A formed plastic side cover, 486 x 328 mm at its rim and about 1 kg, hangs on each side of a mine robot. It needs an inner side that stiffens the rim and holds it to the robot, yet lets it come off quickly. Measure from the front hook on the robot's wall; a second hook is 280 mm behind it at the same height. Each has an 8 mm neck, 4 mm long, behind a 14 mm head. Three 10 mm studs for the cover's outer screws pass through, 86 mm below the hooks and 25, 110 and 195 mm behind the datum. A 5 mm lamp lead passes 110 mm behind and 164 mm above. The cover is flame-retardant PC-ABS, and the joint with it must last. Needed: 120 a year, for left and right sides.

To glue well and to expand with the cover, the back is of the same PC-ABS, 3 mm thick. It is flat, so one routed shape turned over serves both sides, and no mould is needed. A laser would char this plastic and raise toxic fumes.

Its outline follows the cover's rim. For the hooks I cut keyholes: a 15.5 mm opening lets the head in, and a slot 8.8 mm wide leads 14 mm on from it. The cover is put on 14 mm too far back and pushed forward. The sheet then sits in the 4 mm neck with 1 mm of play.

The studs have to allow the same movement, so their holes are slots 10.8 mm wide with 14 mm of travel. Once the outer screws are in, the cover cannot slide back.

A window of 64 x 36 mm passes the lamp's lead. Three larger openings take out about 0.14 kg and leave a frame at least 15 mm wide round the rim, where the stiffness is needed. The rear sets the length of the two long ones, 360 mm. With 400 mm from the same front ends, the lower one would run 1 mm past the rim and cut the frame open over 9 mm, so the cover would have nothing to be glued to there, and the upper one would leave a strip only 3 mm wide above its rear corner.

The part in CadQuery (millimetres):

```python
"""Pod back. x runs to the robot's rear and y up; the front hook, from which the brief measures, stands at (125, 278)."""

import cadquery as cq

COVER_WALL = 3
COVER_EDGE = 7
POD_LOBES = [
    [(30, 268), (462, 268), (462, 362), (418, 390), (42, 390), (30, 380)],
    [(380, 298), (496, 298), (510, 312), (510, 364), (498, 375), (380, 375)],
    [(135, 322), (282, 322), (282, 447), (252, 480), (152, 480), (135, 464)],
    [(36, 212), (459, 212), (459, 322), (36, 322)],
    [(64, 152), (476, 152), (516, 194), (516, 234), (504, 246), (30, 246), (30, 186)],
    [(32, 202), (464, 202), (464, 252), (450, 263), (32, 263)]]
POD_WAIST = [(30, 242), (462, 242), (462, 282), (30, 282)]
POD_SCREWS = [(150 + 85 * k, 192) for k in range(3)]
POD_HOOKS, POD_SLIDE, POD_WINDOW = [(125, 278), (405, 278)], 14, ((222, 450), (64, 36))  # the pod slides forward onto two hooks, and the screws lock it
POD_CUTOUTS = [((245, 340), (360, 64)), ((245, 236), (360, 44)), ((208, 402), (110, 28))]  # they leave a frame of at least 15 round the rim


def cutout(middle, size, radius=10):
    """The cutter of a window (middle, size)."""
    return cq.Workplane("XY").center(*middle).rect(*size).extrude(COVER_WALL).edges("|Z").fillet(radius)


body = cq.Workplane("XY").polyline(POD_WAIST).close().extrude(COVER_WALL)
for lobe in POD_LOBES:
    body = body.union(cq.Workplane("XY").polyline(lobe).close().extrude(COVER_WALL))
body = (
    body.edges("|Z")
    .filter(lambda e: not POD_WAIST[0][1] < e.Center().y < POD_WAIST[2][1] + 10)
    .fillet(COVER_EDGE)
)

for places, width in ((POD_SCREWS, 10.8), (POD_HOOKS, 8.8)):
    body = body.cut(
        cq.Workplane("XY")
        .pushPoints([(y - POD_SLIDE / 2, z) for y, z in places])
        .slot2D(POD_SLIDE + width, width)
        .extrude(COVER_WALL)
    )
body = body.cut(
    cq.Workplane("XY")
    .pushPoints([(y - POD_SLIDE, z) for y, z in POD_HOOKS])
    .circle(15.5 / 2)
    .extrude(COVER_WALL)
)
body = body.cut(cutout(*POD_WINDOW, radius=8))
for middle, size in POD_CUTOUTS:
    body = body.cut(cutout(middle, size))

result = body
```
